A cabinet frame of 1.5 mm sheet is lifted by its top corners and bolted to a plinth at its lower ones, and this part closes the end of an upright there and takes the M12 bolt. From the frame's outer corner, the upright's section spans 42 mm across and 60 mm back, with a hollow rim from 22 to 42 mm across that stands 10 mm in front; it stops 22 mm short of the frame's end, cross and depth members adjoin at 42 and 60 mm, and the bolt's axis lies 27 mm across and 25 mm back. If only two diagonal eyes carry the 450 kg cabinet, one bolt pulls with 225 x 9.81 = 2207 N while its shank reaches 16.5 mm into the part; dust must not enter through the rim's end, and 2400 are made a year.

Sheet of 1.5 mm cannot hold a lifting thread, so each corner gets a solid block of S235, which welds well to the frame. It is sawn from flat bar 70 x 25 mm, milled to the 22 mm that the upright leaves, drilled and tapped.

The M12 thread runs right through. With 16.5 mm engaged, and half of the thread's cylinder taken as metal, the shear area is π x 12 x 16.5 / 2 = 311 mm². The lifting load then gives 2207 / 311 = 7 MPa.

The body measures 42 x 60 mm, so it covers the end of the upright, to which it is welded, and meets both members. A lip 20 mm wide and 3 mm thick reaches 10 mm forward and covers the end of the hollow rim. Without it, dust could pass behind the gasket into the frame. The block is coated with the frame, its thread masked.

The model, in CadQuery:

```python
"""Left corner block."""

import cadquery as cq

LAND, RIM_H, POST_W, POST_D = 22, 10, 42, 60  # section: hinge land, sealing rim, width, depth; folded, not rolled
LIP_T = 3  # of a corner block, under the end of the rim
LIFT_AT = (27, 25)  # M12 threads, from the frame's corner

result = (
    cq.Workplane("XY")
    .box(POST_W, POST_D, LAND, centered=False)
    .union(
        cq.Workplane("XY", origin=(LAND, -RIM_H, LAND - LIP_T))
        .box(POST_W - LAND, RIM_H, LIP_T, centered=False)
    )
    .cut(cq.Workplane("XY").center(*LIFT_AT).circle(12 / 2).extrude(LAND))
)
```
